We need a fixed guard for each side of a robotic mower, 40,000 a year, to keep shoes and hands from the blades between the front and rear wheels. Measure from the mower's centre plane, the ground and the guard's own mid-length.

It mounts under a floor 104 mm up, flat to 136 mm out and 109 behind, with 3.1 mm pilot holes 88 and 119 mm out, 32 mm ahead and behind. The moving cutter cover, centred on the centre plane 5 mm ahead, reaches 117 mm out; at its highest, its top slopes from 96 mm up at radius 50 to 78 at radius 115. The front wheel sweeps an 83 mm radius about a point 166 out and 131 ahead. The rear tyre, 111 mm in radius and standing from 163 mm out, begins 64 behind at the height of its axle. Stay within 190 mm out.

The lower edge may be at most 30 mm above the lawn. An M12 hose nipple points inward through the guard, 36 mm up; its 36 mm coupling comes from outside. The mower may ground on the guard with its full 92 N. Wet grass, sun.

The guard has to fill the gap between the wheels, so I make it a box 88 mm long, open below. That leaves 4 mm to the front wheel's sweep. When that wheel swivels crosswise, though, up to 73 mm opens ahead of the box, and a hand fits through. A fixed guard can't enter the sweep, so there it falls short, and I tell the mower's designer. Behind, the rear tyre curves away, so the box alone would leave an opening that grows from 20 mm under the floor to 62 mm at the fence's foot, and a hand fits through. The fence and its flange therefore run on to 105 mm behind, inboard of the tyre. There the fence turns outward and ends 8 mm from the tyre's inner face; a straight end would leave a slot of 34 mm beside the tyre, and would bend easily. A fifth screw holds the flange near its end. For it I ask the designer of the mower's floor for a fifth 3.1 mm pilot hole on each side, 119 mm out and 95 behind. The left and right guards are mirror images, 20,000 a year of each; the program draws the left one. The box's inner wall is the fence: 127 mm out at the foot, 10 mm clear of the cutter cover, and ending 25 mm above the lawn. The wall is 2 mm at the foot and thickens upward with the draft. It stands directly under the mower's floor, so a grounding load of 92 N goes straight up and doesn't bend the flange. Only the turned end reaches past the floor's flat, by 18 mm at its foot. All 92 N on that tip would pull on the fifth screw, 17 mm inside the flat's edge, with 92 × 18 / 17 = 97 N. That bends the flange over the 7 mm from screw to fence: on a strip 20 mm wide, 97 × 7 / (20 × 3² / 6) = 23 MPa, below the 30 or so at which PP yields.

A 3 mm flange reaches inboard to the five screws. Two gussets stiffen it, and they taper towards the middle to stay above the cutter cover at its highest.

Outboard of the fence the box ends 44 mm up, and a notch in its outer wall rises to 58 mm for the hose coupling. The nipple's hole is 12.5 mm. I mould it in PP, which is tough and takes up no water. It must be a black, UV-stabilised grade, because plain PP turns brittle in the sun. A sliding pin forms the one sideways hole.

CAD program (CadQuery, mm):

```python
"""Side guard."""

import math
import cadquery as cq

SIDES = (1, -1)
DRAFT, PIN_DRAFT = 1, 0.6
WALL = 3
SCREW_CLEAR = 4.5
FLOOR_Z = 104
SIDE_GUARD_L = 88
SIDE_GUARD_X = (81, 176)
SIDE_GUARD_Z = 44
FENCE_X = 127
FENCE_Z = 25
FENCE_T = 2
FENCE_END = 105  # behind, where the rear tyre's front is as low as the fence's foot
FENCE_TURN = 155  # the fence's end turns out to here, 8 short of the rear tyre
SIDE_GUARD_SCREW_X = (88, 119)
SIDE_GUARD_PITCH = 64
REAR_SCREW = (119, 95)
WASH_Z = 36
WASH_HOLE = 12.5


def outline_of(corners):
    """A face from (x, y) corners."""
    return cq.Sketch().polygon([*corners, corners[0]])


def oblong(w, l, at=(0, 0)):
    """A rectangular face."""
    return cq.Sketch().push([at]).rect(w, l).reset()


def pad(face, root, tip, draft=DRAFT):
    """Extrudes a face from the height root to the height tip, narrowing by the draft."""
    solid = cq.Workplane("XY").placeSketch(face).extrude(abs(tip - root), taper=draft)
    if tip < root:
        solid = solid.mirror("XY")
    return solid.translate((0, 0, root))


def make_side_guard():
    """Its fence keeps feet and hands from the blades and carries the hose nipple; z = 0 is the underside of the mower's floor, 104 mm above the ground, x = 0 the mower's centre plane, +x outboard, +y to the rear. This is the left guard; the right one is its mirror image."""
    (inner, outer), half, depth = SIDE_GUARD_X, SIDE_GUARD_L / 2, FLOOR_Z - FENCE_Z
    taper = depth * math.tan(math.radians(PIN_DRAFT))

    def box(inset):
        left, right, y = FENCE_X - taper + inset, outer - inset, half - inset
        corners = [(left, -y), (right, -y), (right, y), (left, y)]
        return outline_of(corners).vertices("<Y or >X").fillet(12 - inset).reset()  # square outside where the fence runs on

    thick, end = FENCE_T + 2 * taper, FENCE_END + taper  # of the fence at its root
    guard = pad(box(0), 0, -depth, PIN_DRAFT)
    cavity = box(taper + FENCE_T).vertices("<X and >Y").fillet(2).reset()
    guard = guard.cut(pad(cavity, -depth, -WALL, PIN_DRAFT))

    # outboard of the fence it is shallower
    shallow = outline_of([
        (FENCE_X + 6, -depth),
        (outer + 1, -depth),
        (outer + 1, SIDE_GUARD_Z - FLOOR_Z),
        (FENCE_X + 18, SIDE_GUARD_Z - FLOOR_Z),
    ]).vertices(">Y exc >X").fillet(10).reset()
    guard = guard.cut(cq.Workplane("XZ").placeSketch(shallow).extrude(half, both=True))
    guard = guard.cut(pad(oblong(20, 42, at=(outer, 0)), -depth, WASH_Z + 22 - FLOOR_Z, 3))  # lets the hose coupling in

    flange = oblong(FENCE_X + 13 - inner, SIDE_GUARD_L - 1, at=((FENCE_X + 13 + inner) / 2, 0))
    guard = guard.union(pad(flange.vertices().fillet(4).reset(), 0, -WALL, 2))

    # behind the box, fence and flange run on inboard of the rear tyre, and the fence's end turns out towards it
    fence = oblong(thick, end - half + 2.5, at=(FENCE_X + FENCE_T / 2, (end + half - 2.5) / 2))
    guard = guard.union(pad(fence, 0, -depth, PIN_DRAFT))
    turn = oblong(FENCE_TURN - FENCE_X - 0.5, thick, at=((FENCE_TURN + FENCE_X + 0.5) / 2, end - thick / 2))
    guard = guard.union(pad(turn, 0, -depth, PIN_DRAFT))
    rear_flange = outline_of([
        (REAR_SCREW[0] - 11, half - 8),
        (FENCE_X + 1, half - 8),
        (FENCE_X + 1, FENCE_END),
        (REAR_SCREW[0] - 11, FENCE_END),
    ]).vertices("<X and >Y").fillet(4).reset()
    guard = guard.union(pad(rear_flange, 0, -WALL, 2))

    # gussets from the fence to the inner screws
    gusset_side = (
        cq.Workplane("XZ")
        .polyline([(inner, 0), (inner, -WALL - 1), (FENCE_X + 6, -24), (FENCE_X + 6, 0)])
        .close()
        .extrude(half, both=True)
    )
    for y in (side * (half - 4.5) for side in SIDES):
        gusset = pad(oblong(FENCE_X + 2 - inner, 2.6, at=((FENCE_X + 4 + inner) / 2, y)), -1, -24, PIN_DRAFT)
        guard = guard.union(gusset.intersect(gusset_side))

    screws = [(x, k * SIDE_GUARD_PITCH / 2) for x in SIDE_GUARD_SCREW_X for k in SIDES] + [REAR_SCREW]
    guard = guard.cut(cq.Workplane("XY").pushPoints(screws).circle(SCREW_CLEAR / 2).extrude(-WALL))
    wash = (
        cq.Workplane("YZ", origin=(FENCE_X - WALL, 0, WASH_Z - FLOOR_Z))
        .circle(WASH_HOLE / 2)
        .extrude(WALL + FENCE_T + 2)
    )
    return guard.cut(wash)


result = make_side_guard()
```
